- One of two blades on a folding drone propeller that turns clockwise, seen from above, at 7,500 rpm. It must give 11 N of lift; the motor has 0.4 N m for both blades.
- Datum: its pivot, a fixed 5 mm vertical post, 15 from the propeller shaft.
- The post stands in a 7 mm gap between hub and cover plate. A nylon washer below and a wave spring above take 1 mm each.
- The blade folds 90 degrees each way. Folded, its neck lies against stops 4.5 to the side of the pivot.
- The next rotor allows a tip no further than 185 from the shaft.
- Outdoors, 0 to 40 °C. 18,000 a year.

At this speed the blade pulls on its post with an estimated 520 N, so I start at the root. The eye is 12 mm across and 5 mm high round a 5.2 mm hole: 520 N/33 mm² is about 16 MPa. The neck is 9 mm wide, to meet the stops. Lift bends it with about 11 N x 98 mm = 1.1 N m, or some 50 MPa before the pull straightens the blade. That is why it is 4.2 mm thick there, and why I want a spin test.

PA6-GF30 carries this if its fibres lie along the blade, so the mould is filled from the root.

Further out the blade moves faster and needs less angle. The pitch falls from 22 degrees at 46 mm from the pivot to 9.5 at the tip, and the chord from 35.6 mm to 7.1. The tip is 156.5 mm out, or 171.5 from the shaft. Most of the edge is 0.9 mm thick, so that it fills.

The part in build123d (millimetres):

```python
"""Right blade."""

import math
from functools import cache
from build123d import *

X = Vector(1, 0, 0)
Z = Vector(0, 0, 1)
CUT = Mode.SUBTRACT
SIDES = (1, -1)
HUB_GAP = 7
PIVOT_D = 5
ROOT_D = 12
WASHER_T = 1
BLADE = [(11, 4.5, -4.5, 0, 4.2, 3), (20, 6.5, -7, 11, 3.8, 2), (32, 11, -14, 21, 3.4, 1.2), (46, 14, -19, 22, 3, 0.9), (62, 14, -19, 18.5, 2.7, 0.9), (80, 13, -16.5, 15.5, 2.4, 0.9),
         (100, 11, -13.5, 13, 2.1, 0.9), (120, 8.5, -11, 11.5, 1.8, 0.9), (140, 5, -9, 10.3, 1.5, 0.9), (156.5, -0.5, -7.5, 9.5, 1.2, 0.9)]


def rod(at, way, d, length, draft=0.0):
    """A round boss, pin or hole from a point along a direction, narrowing by its draft."""
    plane, end = Plane(origin=at, z_dir=way), d / 2 - length * math.tan(math.radians(draft))
    return Solid.make_cone(d / 2, end, length, plane) if draft else Solid.make_cylinder(d / 2, length, plane)


def aerofoil(x, lead, trail, pitch, thick, edge):
    rise, hump = math.tan(math.radians(pitch)), 0.5 if pitch == 0 else 0.78
    point = lambda y, up: Vector(x, y, y * rise + up)
    top = Edge.make_spline([point(lead, edge / 2), point(0.6 * lead + 0.4 * trail, max(thick * hump, edge / 2 + 0.1)), point(trail, edge / 2)])
    under = Edge.make_spline([point(trail, -edge / 2), point(0.6 * lead + 0.4 * trail, -max(thick * (1 - hump), edge / 2 + 0.02)), point(lead, -edge / 2)])
    return Wire([top, Edge.make_line(top @ 1, under @ 0), under, Edge.make_line(under @ 1, top @ 0)])


@cache
def make_left_blade():
    """For a rotor that turns anticlockwise, seen from above."""
    half = HUB_GAP / 2 - WASHER_T
    with BuildPart() as blade:
        add(Solid.make_loft([aerofoil(*row) for row in BLADE]))
        extrude(Face(aerofoil(*BLADE[0])), BLADE[0][0] - 1, dir=-X)
        add([rod((0, 0, 0), Z * s, ROOT_D, half, 2) for s in SIDES])
        add(rod((0, 0, -half), Z, PIVOT_D + 0.2, 2 * half), mode=CUT)
    return blade.part


with BuildPart() as blade:
    add(make_left_blade().mirror(Plane.XZ))

result = blade.part
```
